In a solenoid gas valve, two flat springs carry the plunger. This piece holds their rims at the right height and is also the stop that the valve stem is tightened against.

Heights are from the pocket floor. A boss 14.6 mm across and 0.5 mm high centres the piece. The stem comes down over it with a 17.05 mm recess and must seat at 3.8 mm. An 18 x 1.5 O-ring lies round the outside.

The springs are 14.8 mm across and 0.12 mm thick, with a solid rim outside 13.2 mm. Their hubs are fixed above and below a plunger collar 1.2 mm thick. With the valve shut, the collar's underside is at 2.5 mm, and both springs must then be bent up by 0.2 mm. Tightening the stem presses down with 3.4 kN. The piece sits in air at 69 bar. Build rate is 3,000 a year.

The collar's underside sits at 2.5 mm and the springs must be bent by 0.2 mm, so their rims belong 0.2 mm lower. I put an inner ledge from 2.3 to 3.5 mm. It is as thick as the collar, so one spring welds to each face and both get the same preload.

The ledge has a 13.4 mm bore and touches only the solid rim. Above and below it the bore is 14.85 mm. That centres the 14.8 mm springs and slips over the boss.

The stem's load must not reach the springs. The outer wall therefore rises 0.3 mm past the ledge to 3.8 mm, clear of the 0.12 mm upper spring. With a 17 mm outside, the wall carries 3.4 kN on 38 mm² at its chamfered top, or 89 MPa.

The ring is 316L, turned and then ground, because its heights set the closing force. A 0.3 mm chamfer leads it into the stem.

CAD program (CadQuery, mm):

```python
"""Spacer ring. Its ledge, as thick as the plunger's collar, carries both springs' rims; the stem seats on its top, clear of them."""

import cadquery as cq

EDGE = 0.3
POCKET_Z = 22
JET_Z = 22.5
PRELOAD = 0.2
JET_HEAD_H = 1.2
LIP_H = 0.5
TIP_H = 0.3
COLLAR_H = 1.2
RING_D = 17
RING_BORE = 14.85
RING_LIP = 0.3
CHAMBER_D = 13.4
LIP_Z = JET_Z + JET_HEAD_H + LIP_H
LEDGE_Z = LIP_Z + TIP_H - PRELOAD - POCKET_Z
RING_H = LEDGE_Z + COLLAR_H + RING_LIP

result = (
    cq.Workplane("XY")
    .circle(RING_D / 2)
    .extrude(RING_H)
    .faces(">Z")
    .edges()
    .chamfer(EDGE)
    .faces(">Z")
    .workplane()
    .cboreHole(CHAMBER_D, RING_BORE, RING_LIP)
    .faces("<Z")
    .workplane()
    .hole(RING_BORE, LEDGE_Z)
)
```
